We need the hinge pin for the middle joint of a prosthetic finger. The fingertip's metal core swings on it by about 100 degrees at every grip.

Measured from the finger's middle plane: the core has a greased bronze bush, bore 3.0 mm, 6 mm long and centred. On each side a printed nylon wall reaches from 3.45 to 5.6 mm, with a 3.0 mm hole. Outside each wall is a round recess, 4.1 mm across and 1.3 mm deep, and nothing may stand out of it.

The worst load across the joint is 350 N: 320 N from the finger's link and 30 N from the pad. The pin must turn in the bush and not in the nylon. A clinic must be able to take it out with a screwdriver. Make 600 a year.

A plain turned pin does this job, with a head at one end and an M2 thread in the other for a cheese-head screw. Head and screw head are both 3.8 x 1.3 mm and fill the depth of their recesses. The shank is 11.2 mm long, equal to the distance over the walls, so the screw closes on the pin and doesn't clamp the joint.

The shank is 2.96 mm, with 0.04 mm of play in the bush. Under the head a knurl 1.8 mm long and 3.04 mm across bites into the nylon. It keeps the pin still while the screw is tightened and while the joint moves.

The tapped hole is 4.4 mm deep and weakens the pin most at its bottom. There 350 N bend it with about 490 N mm / 2.0 mm³ = 245 MPa. That rules out soft steel, and 42CrMo4 carries it with room to spare. Nickel plating keeps rust away.

The part in FreeCAD (millimetres):

```python
"""Middle pin. z runs along it; z = 0 is the underside of the head, 5.6 mm from the finger's middle plane, and the tapped end is at z = -11.2."""

import FreeCAD as App
import Part
from FreeCAD import Vector

PIVOT_D = 3
PIVOT_PLAY = 0.04
PIVOT_THREAD = 2
PIVOT_TAP = 4.4
SMALL_HEAD = (3.8, 1.3)
MIDDLE_HALF = 5.6
KNURL, KNURL_LENGTH = 0.04, 1.8  # a knurled seat under the head keeps the pin from turning

length = 2 * MIDDLE_HALF
head = SMALL_HEAD

pin = Part.makeCylinder((PIVOT_D - PIVOT_PLAY) / 2, length, Vector(0, 0, -length))
knurl = Part.makeCylinder((PIVOT_D + KNURL) / 2, KNURL_LENGTH, Vector(0, 0, -KNURL_LENGTH))
pin = pin.fuse(knurl).removeSplitter()
pin = pin.fuse(Part.makeCylinder(head[0] / 2, head[1])).removeSplitter()

ends = [
    e for e in pin.Edges
    if abs(e.CenterOfMass.z + length) < 1e-4 or abs(e.CenterOfMass.z - head[1]) < 1e-4
]
pin = pin.makeChamfer(0.15, ends)
pin = pin.cut(Part.makeCylinder(PIVOT_THREAD / 2, PIVOT_TAP, Vector(0, 0, -length)))

result = pin
Part.show(result)
```
